Plastic guide pads steady a lifting mast sideways. Some of the pads run inside a channel with a narrow mouth. Something must hold every pad off its mounting face, there through that mouth.

- The pad is 60 long and 48 wide. Two M6 screws, 30 apart on its centre line, clamp it through metal sleeves, so their preload passes through this piece.
- The pad's back stands 6.8 off the mounting face. A shim, nominally 0.8, takes part of that and sets the play.
- The channel's mouth is 35 wide, and its lips pass on both sides as the mast moves.
- Side load: up to 1 kN, pressing the pad toward the mounting face.
- Ten to a robot, so 5,000 a year.
- The maker has no stamping dies. Its tumbler takes pieces up to 300 long.

With the shim at 0.8, 6 mm remain for the spacer, which is a stock plate thickness and needs no milling. The screws' preload goes through it, so plastic would creep and loosen them. I use 6061-T6 aluminium.

The mouth fixes the width. At 28 the spacer passes between the lips with 3.5 on each side. It is as long as the pad, 60, so the pad is backed from end to end. The side load spreads over some 1,600 mm², about 0.6 MPa.

Two 6.6 holes, 30 apart, clear the M6 screws, and the corners are rounded by 3. The piece is the same both ways up and both ways round, so it can't be fitted wrongly. With 5,000 a year and no dies, it is nested on the laser and deburred in the tumbler, with no other step.

The part in FreeCAD (millimetres):

```python
"""Pad spacer."""

import FreeCAD as App
import Part
from FreeCAD import Vector

PAD = (48, 60, 19)
PAD_SCREWS = (-15, 15)
PAD_SPACER_W = 28
PAD_SPACER_T = 6
CLEAR = {3: 3.4, 4: 4.5, 5: 5.5, 6: 6.6, 8: 9, 10: 11, 12: 13.5}

t = PAD_SPACER_T

spacer = Part.makeBox(PAD[1], PAD_SPACER_W, t, Vector(-PAD[1] / 2, -PAD_SPACER_W / 2, 0))
corners = [
    e for e in spacer.Edges
    if abs(e.Vertexes[0].X - e.Vertexes[1].X) < 1e-6 and abs(e.Vertexes[0].Y - e.Vertexes[1].Y) < 1e-6
]
spacer = spacer.makeFillet(3, corners)

screws = [Part.makeCylinder(CLEAR[6] / 2, t, Vector(x, 0, 0)) for x in PAD_SCREWS]
result = spacer.cut(screws)
Part.show(result)
```
